A greenhouse trolley needs the left long side of its welded chassis; 150 a year. Datum: floor, rear face, centreline ("out" is distance from it).

- Length 1,362 mm.
- Axle ends bolt on with M10 at 109 mm forward, 100 up, and 1,147 forward, 92 up. Their shims bear on a face 377 out. Up to 2 kN each.
- A 200 mm wheel turns on the rear axle line, 320 to 370 out. A rolled strip of 107 mm outer radius will close the gap over it, from 319 out.
- A castor swivels at 1,330 forward, 342 out. It sweeps a radius of at most 103 mm from 68 to 121 mm up, at most 63 mm from 121 to 141 up, and more below 68.
- A platform sinks past the inner edge, from 361 to 1,291 forward, its side 233 out. Fingers need 25 mm.
- The battery tray's edge is 239.5 out over the rear 357 mm, above a bend of 6 mm outer radius that starts 204 up. The front cross member needs covering from 247 out over the first 50 mm.
- Damp air.

One 3 mm S235 sheet, laser-cut and folded, gives the chassis side its skirt, a 45° slope and a flat top without a long weld. The skirt puts both axle bolts in one plane. At 2 kN a bolt bears on it with 2,000 / (10 x 3) = 67 MPa.

The top ends 260 mm out, 27 mm from the platform. It widens only at the rear, to meet the tray, and at the nose, to close the cross member. At the nose the platform's corner stays √(21² + 14²) = 25 mm away. At the rear the part misses the fingers' 25 mm: the wider top begins 4 mm behind the platform and 6 mm outside it, so the corners pass at √(4² + 6²) = 7 mm. The platform must end 21 mm further forward, at 382 mm.

Over the wheel the skirt rises in an arc of 107 mm radius and covers the tyre's upper part, while slope and top are cut 1 mm wider for the strip. The lower bend stops at this arch, so the press brake's tools must end there too. At the front the skirt is cut away up to the bend for the castor. It starts 68 mm up, above the castor's wider sweep. A 12 mm hole in the top hangs the chassis for coating.

The part in CadQuery (millimetres):

```python
"""Left side beam."""

import math
import cadquery as cq

SIDES = (-1, 1)  # left, right
SHEET = 3
LENGTH, HALF_WIDTH, WELL = 1362, 380, 260  # the platform sinks into the well with 27 to spare on each side, more than a finger's 25
SKIRT_Z, CREASE_Z, TOP_Z = 68, 150, 207
SHOULDER_Y = HALF_WIDTH - (TOP_Z - CREASE_Z)
SETBACK = 2 * SHEET * math.tan(math.radians(22.5))  # from a crease to the end of its radius
ARCH_R = 107
ARCH_Y = 319
NOSE_CUT = ((-1230, 121), (-1278, CREASE_Z - SETBACK))
NOSE_LIP_X, NOSE_LIP = -1290, 11
YOKE = 50
YOKE_TOP_Y = 247
YOKE_X = YOKE / 2 - LENGTH
HOUSING_L = 357
HANGING_HOLE = (-1217, 276, 12)  # the chassis hangs by these to be coated
TRAY_Y = 239.5
REAR_X, REAR_Z, FRONT_X, FRONT_Z = -109, 100, -1147, 92
AXLE_BOLT = 10


def side_view(y):
    """Workplane with x to the right and z up; it extrudes toward -y."""
    return cq.Workplane("XZ", origin=(0, y, 0))


slope = cq.Plane((0, HALF_WIDTH, CREASE_Z), (-1, 0, 0), (0, 1, 1))  # x forward, y up the slope
slope_l, clear = (TOP_Z - CREASE_Z) * math.sqrt(2), ARCH_R + 1
low, high = CREASE_Z - SETBACK, TOP_Z - (SETBACK + SHEET) / math.sqrt(2)
foot, crown = math.sqrt(clear ** 2 - (CREASE_Z - REAR_Z) ** 2), math.sqrt(clear ** 2 - (high - REAR_Z) ** 2)

# folded strip: outer corners, then inner corners
outer = [(HALF_WIDTH, CREASE_Z), (SHOULDER_Y, TOP_Z)]
inner = [(SHOULDER_Y - SETBACK / 2, TOP_Z - SHEET), (HALF_WIDTH - SHEET, CREASE_Z - SETBACK / 2)]
beam = (
    cq.Workplane("YZ")
    .polyline([(HALF_WIDTH, SKIRT_Z), *outer, (WELL, TOP_Z), (WELL, TOP_Z - SHEET), *inner, (HALF_WIDTH - SHEET, SKIRT_Z)])
    .close()
    .extrude(-LENGTH)
)
for corners, radius in ((outer, 2 * SHEET), (inner, SHEET)):
    for y, z in corners:
        beam = beam.edges(cq.selectors.NearestToPointSelector((-LENGTH / 2, y, z))).fillet(radius)

# at the rear the top reaches the bend of the battery tray
beam = beam.union(
    cq.Workplane(origin=(-HOUSING_L, TRAY_Y - 0.6, TOP_Z - SHEET))
    .box(HOUSING_L, WELL - TRAY_Y + 0.6, SHEET, centered=False)
)
# at the nose it closes the front cross member
beam = beam.union(
    cq.Workplane(origin=(YOKE_X, YOKE_TOP_Y, TOP_Z - SHEET))
    .box(YOKE, WELL - YOKE_TOP_Y, SHEET, centered=(True, False, False))
)

# the lower bend stops at the wheel arch and at the castor
crease = (
    cq.Workplane("YZ")
    .polyline([(HALF_WIDTH + 1, low), (HALF_WIDTH - 2 * SHEET, low), (HALF_WIDTH + 1, low + 2 * SHEET + 1)])
    .close()
    .extrude(REAR_X - foot - 1)
)
beam = beam.cut(crease).cut(crease.translate((NOSE_CUT[1][0], 0, 0)))

# opening over the path wheel
rise = (REAR_Z - CREASE_Z) * math.sqrt(2) + SHEET
a, b = [
    [(-REAR_X + s * math.sqrt(clear ** 2 - (v - rise) ** 2 / 2), v) for v in (SETBACK, 24, 45, 63, slope_l - SETBACK)]
    for s in SIDES
]
beam = beam.cut(
    cq.Workplane(slope)
    .moveTo(*a[0])
    .threePointArc(a[1], a[2])
    .threePointArc(a[3], a[4])
    .lineTo(*b[4])
    .threePointArc(b[3], b[2])
    .threePointArc(b[1], b[0])
    .close()
    .extrude(-SHEET)
)
beam = beam.cut(
    cq.Workplane(slope)
    .polyline([(-NOSE_CUT[1][0], SETBACK), (LENGTH, SETBACK), (LENGTH, NOSE_LIP), (-NOSE_LIP_X, NOSE_LIP)])
    .close()
    .extrude(-SHEET)
)
beam = beam.cut(
    cq.Workplane(origin=(REAR_X, ARCH_Y - 1, TOP_Z - 12))
    .box(2 * crown, 12, 12, centered=(True, False, False))
)
beam = beam.cut(
    cq.Workplane(origin=(*HANGING_HOLE[:2], TOP_Z)).circle(HANGING_HOLE[2] / 2).extrude(-SHEET)
)

# the skirt rises over the wheel
half_arch = math.sqrt(ARCH_R ** 2 - (low - REAR_Z) ** 2)
beam = beam.union(
    side_view(HALF_WIDTH)
    .moveTo(REAR_X - half_arch, low)
    .threePointArc((REAR_X, REAR_Z + ARCH_R), (REAR_X + half_arch, low))
    .close()
    .extrude(SHEET)
)
beam = beam.cut(
    side_view(HALF_WIDTH)
    .polyline([(-LENGTH, SKIRT_Z), (NOSE_CUT[0][0], SKIRT_Z), *NOSE_CUT, (-LENGTH, low)])
    .close()
    .extrude(SHEET)
)
beam = beam.cut(
    side_view(HALF_WIDTH)
    .pushPoints([(REAR_X, REAR_Z), (FRONT_X, FRONT_Z)])
    .circle(AXLE_BOLT / 2 + 0.25)
    .extrude(SHEET)
)

result = beam.mirror("XZ")
```
